- Returns the locking pin of a pair of pliers and holds it in mesh.
- Datum: floor of the spring's groove, and the pin's axis. Distances "out" are away from the floor, to the rear.
- Groove: 6.4 mm wide, reaching 43.2 mm from the axis.
- Fixing point: M2.5 tapped hole, 40 mm from the axis; the screw's head is 4.7 mm across.
- The pin's domed end stands 1.4 mm out when locked and 5.2 mm out when pressed.
- Force on the pin: at least 3 N locked, at most 12 N pressed.
- The housing's rear face is 2.3 mm out; a locked spring must stay below it at the pin.
- Oiled, but not sealed from damp.
- 200,000 a year.

Little depth but a long groove suits a flat cantilever. Spring steel strip, 0.6 mm thick and 6 mm wide, bends over 37.7 mm from the screw head's edge to the pin. Its rate is 3EI/L³ = 1.25 N/mm.

The toe is bent 7° further toward the pin than it sits, which presets it by 28 × tan 7° = 3.4 mm and gives 4.3 N when locked. The 3.8 mm stroke brings this to 9 N. The stress is then 9 × 37.7/0.36 = 940 MPa, which hard strip can bear; its life is to be tested.

Two bends of R4 lift the toe off the groove's floor and lead it over the pin. The tip runs 2 mm past the axis, and its outer face at the pin is 2.0 mm out, just below the housing. Both ends are round, and a 2.7 mm hole takes the screw. A progressive die pierces, bends and cuts it.

The part in CadQuery (millimetres):

```python
"""Leaf spring, drawn as it sits on the locked pin. Made free, its toe is bent 7 degrees further toward the pin.

The pin's axis is x = y = 0, the groove's floor is z = -3.7, and "out" is toward -z.
"""

import math

import cadquery as cq

PIN_END = -4.3
PIP_H = 0.8
LEAF_L = 40
LEAF_TIP = 2
LEAF_W = 6
LEAF_T = 0.6
LEAF_SEAT = -3.7
LEAF_ROOT, LEAF_KNEE, LEAF_ARCH, LEAF_R = 36, 28, 0.5, 4  # its two bends
LEAF_TAIL, TOE_SLOPE = LEAF_L + LEAF_W / 2, (LEAF_SEAT - LEAF_ARCH - PIN_END + PIP_H) / LEAF_KNEE
LEAF_LINE = [(LEAF_TAIL, LEAF_SEAT), (LEAF_ROOT, LEAF_SEAT), (LEAF_KNEE, LEAF_SEAT - LEAF_ARCH), (-LEAF_TIP, PIN_END - PIP_H - LEAF_TIP * TOE_SLOPE)]
SCREW_HOLE_D = 2.7
FAR = 150  # a cut that runs right through

# slope angles on either side of each point of the line
arch_a = math.atan(LEAF_ARCH / (LEAF_ROOT - LEAF_KNEE))
toe_a = math.atan(TOE_SLOPE)
slopes = [(0, 0), (0, arch_a), (arch_a, toe_a), (toe_a, toe_a)]

# the two skins of the strip, with the ends of each bend's arc
top, bottom = [], []
for (x, z), (a, b) in zip(LEAF_LINE, slopes):
    reach = (LEAF_R + LEAF_T / 2) * math.tan(abs(a - b) / 2)
    ends = [(a, reach), (b, -reach)] if reach else [(a, 0)]
    for slope, d in ends:
        px = x + d * math.cos(slope)
        pz = z - LEAF_T / 2 + d * math.sin(slope)
        dx, dz = -LEAF_T / 2 * math.sin(slope), LEAF_T / 2 * math.cos(slope)
        top.append((px + dx, pz + dz))
        bottom.append((px - dx, pz - dz))

outline = (
    cq.Workplane("XY")
    .moveTo((LEAF_TAIL - LEAF_TIP) / 2, 0)
    .slot2D(LEAF_TAIL + LEAF_TIP, LEAF_W)
    .moveTo(LEAF_L, 0)
    .circle(SCREW_HOLE_D / 2)
    .extrude(-FAR)
)

leaf = (
    cq.Workplane("XZ", origin=(0, LEAF_W, 0))
    .moveTo(*top[0])
    .lineTo(*top[1])
    .tangentArcPoint(top[2], relative=False)
    .lineTo(*top[3])
    .tangentArcPoint(top[4], relative=False)
    .lineTo(*top[5])
    .lineTo(*bottom[5])
    .lineTo(*bottom[4])
    .tangentArcPoint(bottom[3], relative=False)
    .lineTo(*bottom[2])
    .tangentArcPoint(bottom[1], relative=False)
    .lineTo(*bottom[0])
    .close()
    .extrude(2 * LEAF_W)
    .intersect(outline)
)

result = leaf
```
